The fingers of our robot hand feel touch by capacitance: a board with electrodes, a soft foam layer 0.5 mm thick on it, and on top the skin, which is your part. It touches the object, and it has to shield the electrodes, so that metal, wood or a wet cup all read the same.

The board is 19.8 x 31.8 mm with cut corners, and at least 0.3 mm of it should stay visible all round. The skin is earthed through a 2 mm spot of conductive glue, 7 mm beside the middle. Foam and skin together may be 1.2 mm thick. A push of 40 kPa should squeeze the foam, not be spread out by the skin. There are eleven on each hand, so 220 a year; they wear, and get replaced.

The skin has to be an electrode itself, so I take a carbon-filled, conductive rubber. Once earthed, it hides the object from the electrodes, and they read only how far the foam is squeezed. Rubber also grips what the hand holds.

It is 0.5 mm thick, which keeps the stack at 1 mm. A stiffer, thicker skin would spread a small push over several electrodes.

The outline is 19 x 31 mm, which leaves a 0.4 mm rim of the board all round. Its corners are cut back in shallow arcs to follow the board, deeper at the top than at the foot, and rounded by 1 mm, so there is no sharp point to peel from. It is flat, without holes: the earth spot touches its back. I cut it by laser from sheet, as a worn skin is then easy to make again and needs no tool.

The part in CadQuery (millimetres):

```python
"""Finger pad."""

import cadquery as cq

PAD_W, PAD_L, PAD_T, FOAM_T = 19, 31, 1, 0.5
SKIN_T = PAD_T - FOAM_T
PAD_TOP_CUT, PAD_FOOT_CUT = (4.5, 5), (3, 3.3)  # scalloped corners, across and along

w, l = PAD_W / 2, PAD_L / 2

finger_pad_outline = (
    cq.Workplane("XY")
    .moveTo(PAD_FOOT_CUT[0] - w, -l)
    .lineTo(w - PAD_FOOT_CUT[0], -l)
    .sagittaArc((w, PAD_FOOT_CUT[1] - l), 0.45)
    .lineTo(w, l - PAD_TOP_CUT[1])
    .sagittaArc((w - PAD_TOP_CUT[0], l), 0.6)
    .lineTo(PAD_TOP_CUT[0] - w, l)
    .sagittaArc((-w, l - PAD_TOP_CUT[1]), 0.6)
    .lineTo(-w, PAD_FOOT_CUT[1] - l)
    .sagittaArc((PAD_FOOT_CUT[0] - w, -l), 0.45)
    .close()
)

pad = finger_pad_outline.extrude(SKIN_T).edges("|Z").fillet(1)

result = pad
```
